When a robot's arm swings too far back, a buffer on this post stops it. The post stands out sideways from an iron cheek, in a 32 mm bore through a boss 65 mm thick. Take the bore's axis at the cheek's inner face as datum.

The buffer is 50 mm across and 50 mm high, with an M10 stud 20 mm long. It stands square to the post. Its centre lies 30 mm out from the cheek, and its free end 61 mm off the bore's axis. A crash loads it with 25 kN toward that axis.

A second cheek faces the first at 190 mm, so no press ram fits behind the post. At the bore's far end a cover closes flush with the boss. We need 1,500 a year.

A 25 kN blow 30 mm from the cheek bends the post with 750 N·m. On a 32 mm shank that is 750,000 / 3,217 = 233 MPa, which toughened 42CrMo4 carries well. The piece is turned from bar.

The shank is 0.043 mm over the bore, for a press fit. With no room for a ram, an M12 thread in its tail draws it in from the far side. It ends 2 mm inside the boss, clear of the cover.

The head is 56 mm across. Milled flat 11 mm above the axis, it offers a seat 51.5 mm wide, just enough for the 50 mm buffer, and puts the buffer's end at 61 mm. A 3 mm fillet joins head and shank, and the head stops 3 mm short of the cheek so that the fillet stays out of the bore.

The model, in build123d:

```python
"""Buffer post. It is drawn into the cheek by the thread in its tail, over retaining compound.
The origin lies on the bore's axis, 95 mm out from the cheek's inner face; z runs into the bore, x toward the buffer."""

import math
from build123d import *

CENTRE = (0, 0)
CUP_THREAD, PIPE_THREAD = 9.73, 20.96  # G1/8 and G1/2, ISO 228
PITCH = {3: 0.5, 4: 0.7, 5: 0.8, 6: 1, 8: 1.25, 10: 1.5, 12: 1.75, 14: 1.5, 20: 1.5, CUP_THREAD: 0.907, PIPE_THREAD: 1.814}  # M14 and M20 are fine threads of ports


def pressed(d):
    return round(d / 750, 3)  # a hub's interference grows with its bore


CHEEK_IN = 95
CHEEK_OUT = 160
HEEL_Y = 65
HEEL_SHANK, HEEL_HEAD, HEEL_FLAT, HEEL_BUFFER = 32, 56, 11, (50, 50, 10, 20)  # the buffer: across, high, its stud and that stud's length


def point(axis, spot, level):
    u, v = spot
    return Vector({"X": (level, u, v), "Y": (u, level, v), "Z": (u, v, level)}[axis])


def facing(axis, spot, level, way=1):
    return Plane(point(axis, spot, level), x_dir=point(axis, (1, 0), 0), z_dir=point(axis, CENTRE, way))


def boss(axis, spots, d, a, b, mode=Mode.ADD):
    add([Solid.make_cylinder(d / 2, abs(b - a), facing(axis, spot, a, b - a)) for spot in spots], mode=mode)


def bore(axis, spots, d, a, b, lead=0):
    """A hole, with a lead-in chamfer at its mouth if it is a seat."""
    boss(axis, spots, d, a, b, Mode.SUBTRACT)
    if lead:
        add([Solid.make_cone(d / 2 + lead, d / 2, lead, facing(axis, spot, a, b - a)) for spot in spots], mode=Mode.SUBTRACT)


def tapped(axis, spots, d, a, b):
    """A blind thread; the tap drill goes three pitches further."""
    bore(axis, spots, d, a, b)
    bore(axis, spots, d - PITCH[d], a, b + math.copysign(3 * PITCH[d], b - a))


def block(x0, x1, y0, y1, z0, z1, mode=Mode.ADD):
    add(Solid.make_box(abs(x1 - x0), abs(y1 - y0), abs(z1 - z0), Plane((min(x0, x1), min(y0, y1), min(z0, z1)))), mode=mode)


def spun(profile, plane=Plane.XY, mode=Mode.ADD):
    """Revolves corners (radius, level) about the plane's normal; a third number rounds that corner."""
    with BuildSketch(Plane.XZ) as section:
        Polygon(*[p[:2] for p in profile], align=None)
        for r, z, size in (p for p in profile if len(p) == 3):
            fillet(section.vertices().sort_by_distance((r, z, 0))[0], size)
    add(plane * Solid.revolve(section.sketch.face(), 360, Axis.Z), mode=mode)


POST_R, POST_START, POST_END = (HEEL_SHANK + pressed(HEEL_SHANK)) / 2, HEEL_Y - 27, CHEEK_OUT - 2
BUFFER_POST = [(0, POST_START), (HEEL_HEAD / 2 - 1, POST_START), (HEEL_HEAD / 2, POST_START + 1), (HEEL_HEAD / 2, CHEEK_IN - 3), (POST_R, CHEEK_IN - 3, 3),
               (POST_R, POST_END - 2), (POST_R - 1, POST_END), (0, POST_END)]
POST_FLATS = [(HEEL_SHANK / 2 + 4, CHEEK_IN), (HEEL_FLAT, CHEEK_IN - 4.5)]  # height over its axis, and end

with BuildPart() as post:
    spun(BUFFER_POST)
    for flat, end in POST_FLATS:
        block(flat, HEEL_HEAD, -HEEL_HEAD, HEEL_HEAD, POST_START, end, Mode.SUBTRACT)
    tapped("X", [(0, HEEL_Y)], HEEL_BUFFER[2], HEEL_FLAT, HEEL_FLAT - HEEL_BUFFER[3] - 3)
    tapped("Z", [CENTRE], 12, POST_END, POST_END - 20)

result = post.part
```
